- End of a robot arm: carries the tool and houses its electronics. 500 a year, IP54.
- Datum: centre of the tool face, z back into the arm; angles anticlockwise as seen from the tool.
- Tool side: ISO 9409-1-50-4-M6, pin hole at 180°.
- Arm side: steel rim, 80 mm across, end face at z = 46; M4 threads every 30° on a 73 mm circle, and a 3 mm pin at 52.5°. The threads at 0, 90, 180 and 270° hold the circuit board.
- Board: 65 mm across with four round-ended ears, 8.6 mm wide and 81.6 mm across, and a 5 mm notch in its edge at 345° for the light's leads, z = 39.4 to 41; its M4 heads reach z = 35.4. It sheds heat through a 1.5 mm soft pad, 60 to 65 mm across, squeezed to 1.1. Plugs and leads need 22 mm in front of it.
- Light ring's gasket, 85 to 88 mm across, bears at z = 48.
- Two M8 x 1 panel sockets, facing out at 90° and 180°.
- Load: 6 kg; 50 N m of torque or tilt.

The standard fixes the front and the sensor rim the back; the flange is the drum between them. I turn it from 6061 bar, which conducts the board's heat, mill the holes and anodise it.

The drum is 88 mm across. Eight M4 x 40 run its full length into the rim at 30 and 60° in each quarter, clear of the board's ears and the sockets. Tilt loads the worst one with 2 × 50 / (8 × 0.0365) = 342 N, little for an M4. Their heads sit in wells 5 mm deep, clear of the tool.

Inside, a 62 mm room leaves 25 mm in front of the board. A ledge presses on the outer 1.5 mm of the heat pad's 2.5 mm width, and four pockets clear the ears and their screws. Less the pockets and the board's notch, that leaves 230 mm² of contact, or 1.6 K a watt with a pad of 3 W/m K. This misses the brief, which wants the pad squeezed over its whole width: the room must be bored to 60 mm instead of 62, which gives 380 mm² and 1.0 K a watt. A further pocket, 40 mm across, gives the leads more room and leaves a closed 2.5 mm floor behind the ISO recess, so no water gets through. The sockets screw into a wall 12 mm thick, on spot-faced flats where their seals can bear. A 3 mm radius rounds the outer edge for hands.

CAD program (FreeCAD, mm):

```python
"""Tool flange. Here z runs toward the tool, whose face is at z = 121: the brief's z is 121 less this one."""

import math

import FreeCAD as App
import Part
from FreeCAD import Vector

WRIST = 121
GAP = 0.5  # round the board
PITCH = {2.5: 0.45, 3: 0.5, 4: 0.7, 5: 0.8, 6: 1, 8: 1.25}
CLEAR = {2.5: 2.9, 3: 3.4, 4: 4.5, 5: 5.5, 6: 6.6, 8: 9}
LEAD_IN = 0.5
PIN_HOLE = (3.05, 3.5)
SENSOR_END = -12
RIM_PIN = 37.5
PCB = 1.6

# the rim's diameter and its screw circle, from the arm's joint of size 17
FLANGE_D = 84
SENSOR_D = FLANGE_D - 4
RIM_CIRCLE = 73

NECK = 63
BARREL_D = 88
BARREL_EDGE = 3
BARREL_ROOM = 62
BARREL_FLOOR = 107
BARREL_Z = 73
BARREL_END = 115
BARREL_SEAT = NECK - SENSOR_END
ISO_PILOT, ISO_RECESS, ISO_RECESS_DEPTH, ISO_CIRCLE, ISO_THREAD, ISO_PIN = 63, 31.5, 6, 50, 9, 6  # ISO 9409-1-50-4-M6
BARREL_SCREWS, BARREL_WELL = [90 * k + a for k in range(4) for a in (30, 60)], (7.8, 5)
FLOOR_POCKET, FLOOR_POCKET_END = 40, 112.5
TOOL_BOARD_R = 32.5
SPACER = 5
EAR_POCKET = 10
HEAT_PAD_GAP = 1.1
TOOL_BOARD_Z = BARREL_SEAT + SPACER
BARREL_LEDGE = TOOL_BOARD_Z + PCB + HEAT_PAD_GAP
SOCKET_Z, SOCKET_FACE, SOCKET_SPOT, SOCKET_WAYS = 101, 43.4, 12, (180, 90)
UP, DOWN = Vector(0, 0, 1), Vector(0, 0, -1)


def chamfered(profile):
    """The corners of a closed profile; a third number chamfers that corner."""
    points = []
    for before, corner, after in zip([profile[-1], *profile], profile, [*profile[1:], profile[0]]):
        if len(corner) == 2:
            points.append(corner)
            continue
        for other in (before, after):
            share = corner[2] / math.dist(corner[:2], other[:2])
            points.append(tuple(c + (o - c) * share for c, o in zip(corner[:2], other)))
    return points


def section(profile):
    points = [Vector(x, 0, z) for x, z in chamfered(profile)]
    return Part.Face(Part.makePolygon(points + points[:1]))


def polar(r, angle, z=0):
    return Vector(r * math.cos(math.radians(angle)), r * math.sin(math.radians(angle)), z)


def bolt_circle(d, n, z, start=0):
    return [polar(d / 2, start + 360 * k / n, z) for k in range(n)]


def drill(shape, points, d, depth, direction=DOWN):
    return shape.cut([Part.makeCylinder(d / 2, depth, p, direction) for p in points])


def tap_blind(shape, points, m, depth):
    shape = drill(shape, points, m, depth)
    return drill(shape, points, m - PITCH[m], depth + 2 * PITCH[m])


ISO_HOLES, ISO_PIN_AT = bolt_circle(ISO_CIRCLE, 4, WRIST, 45), Vector(-ISO_CIRCLE / 2, 0, WRIST)
BARREL_HOLES = [polar(RIM_CIRCLE / 2, a, BARREL_END) for a in BARREL_SCREWS]
BARREL_PIN = polar(RIM_CIRCLE / 2, 90 - RIM_PIN, BARREL_SEAT)
TOOL_FLANGE = [(0, FLOOR_POCKET_END), (FLOOR_POCKET / 2, FLOOR_POCKET_END), (FLOOR_POCKET / 2, BARREL_FLOOR, LEAD_IN),
               (BARREL_ROOM / 2, BARREL_FLOOR), (BARREL_ROOM / 2, BARREL_LEDGE), (TOOL_BOARD_R + GAP, BARREL_LEDGE), (TOOL_BOARD_R + GAP, BARREL_SEAT),
               (SENSOR_D / 2, BARREL_SEAT), (SENSOR_D / 2, BARREL_Z, 0.3), (BARREL_D / 2, BARREL_Z), (BARREL_D / 2, BARREL_END),
               (ISO_PILOT / 2, BARREL_END), (ISO_PILOT / 2, WRIST, LEAD_IN), (ISO_RECESS / 2, WRIST, LEAD_IN), (ISO_RECESS / 2, WRIST - ISO_RECESS_DEPTH), (0, WRIST - ISO_RECESS_DEPTH)]
EAR_R, POCKET_END = RIM_CIRCLE / 2, TOOL_BOARD_Z + PCB + 4.6


def board_ears(wide, height):
    r, inner, outer = wide / 2, EAR_R - 12, EAR_R
    slot = Part.Wire([
        Part.LineSegment(Vector(inner, -r, 0), Vector(outer, -r, 0)).toShape(),
        Part.Arc(Vector(outer, -r, 0), Vector(outer + r, 0, 0), Vector(outer, r, 0)).toShape(),
        Part.LineSegment(Vector(outer, r, 0), Vector(inner, r, 0)).toShape(),
        Part.Arc(Vector(inner, r, 0), Vector(inner - r, 0, 0), Vector(inner, -r, 0)).toShape(),
    ])
    ear = Part.Face(slot).extrude(Vector(0, 0, height))
    return [ear.rotated(Vector(0, 0, 0), UP, 90 * k) for k in range(4)]


def make_tool_flange():
    flange = section(TOOL_FLANGE).revolve(Vector(0, 0, 0), UP, 360)
    rim = [e for e in flange.Edges
           if isinstance(e.Curve, Part.Circle)
           and abs(e.Curve.Radius - BARREL_D / 2) < 1e-4
           and abs(e.Curve.Center.z - BARREL_END) < 1e-4]
    flange = flange.makeFillet(BARREL_EDGE, rim)
    flange = flange.cut(board_ears(EAR_POCKET, POCKET_END))
    flange = tap_blind(flange, ISO_HOLES, 6, ISO_THREAD)
    flange = drill(flange, [ISO_PIN_AT], ISO_PIN, ISO_PIN)
    flange = drill(flange, BARREL_HOLES, CLEAR[4], BARREL_END - BARREL_SEAT)
    flange = drill(flange, BARREL_HOLES, *BARREL_WELL)
    flange = drill(flange, [BARREL_PIN], *PIN_HOLE, UP)
    for angle in SOCKET_WAYS:
        socket = polar(SOCKET_FACE, angle, SOCKET_Z)
        flange = drill(flange, [socket], 8, SOCKET_FACE - BARREL_ROOM / 2 + 1, polar(-1, angle))  # M8 x 1
        flange = drill(flange, [socket], SOCKET_SPOT, 2, polar(1, angle))
    return flange.removeSplitter()


result = make_tool_flange()
Part.show(result)
```
